Four pads on the deck of a steel base carry the cast foot of a welding robot, one at each corner.

Requirements, from the middle of the pad's underside, with x and y pointing outward from the base's centre:
- It sits on a 20 mm deck of mild steel, which has room for it to 88 mm each way.
- The foot's sole rests 28 mm above the deck and reaches out to +47 mm in x and y. All four tops must lie in one plane on the finished base.
- Two M20 screws come down at (15, -60) and (-60, 15) and reach 27 mm below the sole.
- At two opposite corners of the base, a 10 mm dowel at (-40, -40) goes 10 mm deep; at the other two its hole stays empty.
- In a hard stop the foot pulls up with 35 kN at one corner.
- 1,200 a year; the same piece must serve all four corners.

Thickness comes first: the screws reach 27 mm down, so a 28 mm pad gives them thread over their whole reach and keeps them off the deck. A pull of 17.5 kN on each screw then shears the thread by less than 15 MPa, which S235 takes easily. Tightening loads it more: a class 8.8 screw at 130 kN shears it by about 100 MPa, and S235 of this thickness yields in shear at about 130 MPa. So the screws are tightened as class 8.8 and no higher; the 220 kN of class 12.9 would bring about 170 MPa and spoil the thread. S235 also welds to the deck.

Welding pulls the deck out of flat. I therefore cut the pad from 30 mm plate and mill the last 2 mm after welding, all four tops together. The dowel hole is reamed then too, 11 mm deep, so that it is true to the finished base. The M20 holes are tapped right through beforehand.

The outline is a 170 mm square with 8 mm corners. It leaves 15 mm of metal outside each thread. Turned by 90° from corner to corner, one piece fits all four places.

The part in build123d (millimetres):

```python
"""Pad."""

import math
from typing import NamedTuple
from build123d import *

SOLE = 160  # the foot's sole above the floor
WAY = {"+X": Vector(1, 0, 0), "-X": Vector(-1, 0, 0), "+Y": Vector(0, 1, 0), "-Y": Vector(0, -1, 0), "+Z": Vector(0, 0, 1), "-Z": Vector(0, 0, -1)}
PITCH = {3: 0.5, 4: 0.7, 5: 0.8, 6: 1, 8: 1.25, 10: 1.5, 12: 1.75, 14: 2, 16: 2, 20: 2.5, 24: 3}
CUT = Mode.SUBTRACT


def on(way, at=(0, 0, 0), x=None):
    """The plane through at that faces way."""
    return Plane(at, WAY[x or ("+Y" if way[1] == "X" else "+X")], WAY[way])


def oblong(u0, u1, v0, v1, radius=0):
    return [(u0, v0, radius), (u1, v0, radius), (u1, v1, radius), (u0, v1, radius)]


def outline(corners):
    """A face from corners (u, v) or (u, v, radius)."""
    stops = []
    for before, corner, after in zip([corners[-1], *corners], corners, [*corners[1:], corners[0]]):
        here, radius = Vector(*corner[:2]), corner[2] if len(corner) > 2 else 0
        if not radius:
            stops.append([here])
            continue
        back, forth = (Vector(*before[:2]) - here).normalized(), (Vector(*after[:2]) - here).normalized()
        half = math.radians(back.get_angle(forth)) / 2
        crown = here + (back + forth).normalized() * (radius / math.sin(half) - radius)
        stops.append([here + back * (radius / math.tan(half)), crown, here + forth * (radius / math.tan(half))])
    edges = []
    for stop, following in zip(stops, [*stops[1:], stops[0]]):
        if len(stop) == 3:
            edges.append(Edge.make_three_point_arc(*stop))
        if (following[0] - stop[-1]).length > 1e-6:
            edges.append(Edge.make_line(stop[-1], following[0]))
    face = Face(Wire(edges))
    return face if face.normal_at().Z > 0 else -face


def across(axis, at):
    """The sketch plane square to an axis; its coordinates are the two other axes in order."""
    return {"X": Plane.YZ.offset(at), "Y": Plane.XZ.offset(-at), "Z": Plane.XY.offset(at)}[axis]


def prism(corners, axis, start, end, taper=0, mode=Mode.ADD):
    """Extrudes an outline along X, Y or Z."""
    with BuildSketch(across(axis, start)) as sketch:
        add(outline(corners) if isinstance(corners, list) else corners)
    way, face = WAY[("+" if end > start else "-") + axis], sketch.sketch.face()
    return extrude(face if face.normal_at().dot(way) > 0 else -face, abs(end - start), dir=way, taper=taper, mode=mode)


def turned(profile, way="+Z", at=(0, 0, 0), mode=Mode.ADD):
    """Revolves corners (r, z) about the axis through at."""
    plane = on(way, at)
    with BuildSketch(Plane(plane.origin, plane.x_dir, -plane.y_dir)) as sketch:
        add(outline(profile))
    return revolve(sketch.sketch, Axis(plane.origin, plane.z_dir), mode=mode)


class Holes(NamedTuple):
    """Holes from their mouths, which face way. kind: drill, tap, ream, pin (reamed down to the drill's point) or flat (counterbore, spot face)."""
    spots: list
    way: str
    d: float
    depth: float
    kind: str = "drill"
    through: bool = True


class Bore(NamedTuple):
    """A round seat from the middle of its floor, open toward way. cored: the diameter that is open already; lead: chamfer."""
    at: tuple
    way: str
    d: float
    depth: float
    cored: float = 0
    lead: float = 0


class Groove(NamedTuple):
    """A groove in a bore that is open toward way, from the middle of its deeper flank."""
    at: tuple
    way: str
    d: float
    width: float
    bore: float


class Flat(NamedTuple):
    """A milled face at level, open toward way; with walls it is a pocket or a keyway."""
    shape: object
    way: str
    level: float
    depth: float
    walls: bool = False


def dowel_holes(spots, way, d=10, depth=11):
    return Holes(spots, way, d, depth, "ream", False)


def machine(*cuts):
    """Cuts faces, seats and holes into the piece in hand."""
    for cut in cuts:
        if isinstance(cut, Flat):
            prism(cut.shape, cut.way[1], cut.level, cut.level + cut.depth * int(cut.way[0] + "1"), mode=CUT)
        elif isinstance(cut, Bore):
            r = cut.d / 2
            mouth = [(r, cut.depth - cut.lead), (r + cut.lead, cut.depth)] if cut.lead else [(r, cut.depth)]
            turned([(0, 0), (r, 0), *mouth, (0, cut.depth)], cut.way, cut.at, CUT)
        elif isinstance(cut, Groove):
            turned(oblong(0, cut.d / 2, 0, cut.width), cut.way, cut.at, CUT)
        elif cut.kind == "pin":
            for at in cut.spots:
                turned([(0, -cut.depth - 0.3 * cut.d), (cut.d / 2, -cut.depth), (cut.d / 2, 0), (0, 0)], cut.way, at, CUT)
        else:
            with Locations(*(on(cut.way, p) for p in cut.spots)):
                Cylinder(cut.d / 2, cut.depth, align=(Align.CENTER, Align.CENTER, Align.MAX), mode=CUT)
                if cut.kind == "ream" and not cut.through:  # the drill goes deeper than the reamer
                    Cylinder((cut.d - 0.25) / 2, cut.depth + 1, align=(Align.CENTER, Align.CENTER, Align.MAX), mode=CUT)
                if cut.kind == "tap" and not cut.through:  # the tap drill goes two pitches deeper
                    Cylinder((cut.d - PITCH[cut.d]) / 2, cut.depth + 2 * PITCH[cut.d], align=(Align.CENTER, Align.CENTER, Align.MAX), mode=CUT)


SKIRT_HEIGHT = 112
DECK = 20
PAD_HALF = 85
PAD_AT = 265
PAD_PLATE, PAD_TOP = 30, SOLE - SKIRT_HEIGHT - DECK  # the pads are milled level after welding
ANCHORS = [(280, 205), (205, 280)]  # at each corner of the foot
FOOT_DOWEL = 225  # on the diagonal, at two corners
PAD_CUTS = [Flat(oblong(-PAD_HALF, PAD_HALF, -PAD_HALF, PAD_HALF), "+Z", PAD_TOP, PAD_PLATE - PAD_TOP), dowel_holes([(FOOT_DOWEL - PAD_AT, FOOT_DOWEL - PAD_AT, PAD_TOP)], "+Z")]
PAD_HOLES = Holes([(x - PAD_AT, y - PAD_AT, PAD_PLATE) for x, y in ANCHORS], "+Z", 20, PAD_PLATE, "tap")


def pad_blank():
    with BuildPart() as part:
        prism(oblong(-PAD_HALF, PAD_HALF, -PAD_HALF, PAD_HALF, 8), "Z", 0, PAD_PLATE)
    return part.part


with BuildPart() as part:
    add(pad_blank())
    machine(PAD_HOLES, *PAD_CUTS)

result = part.part
```
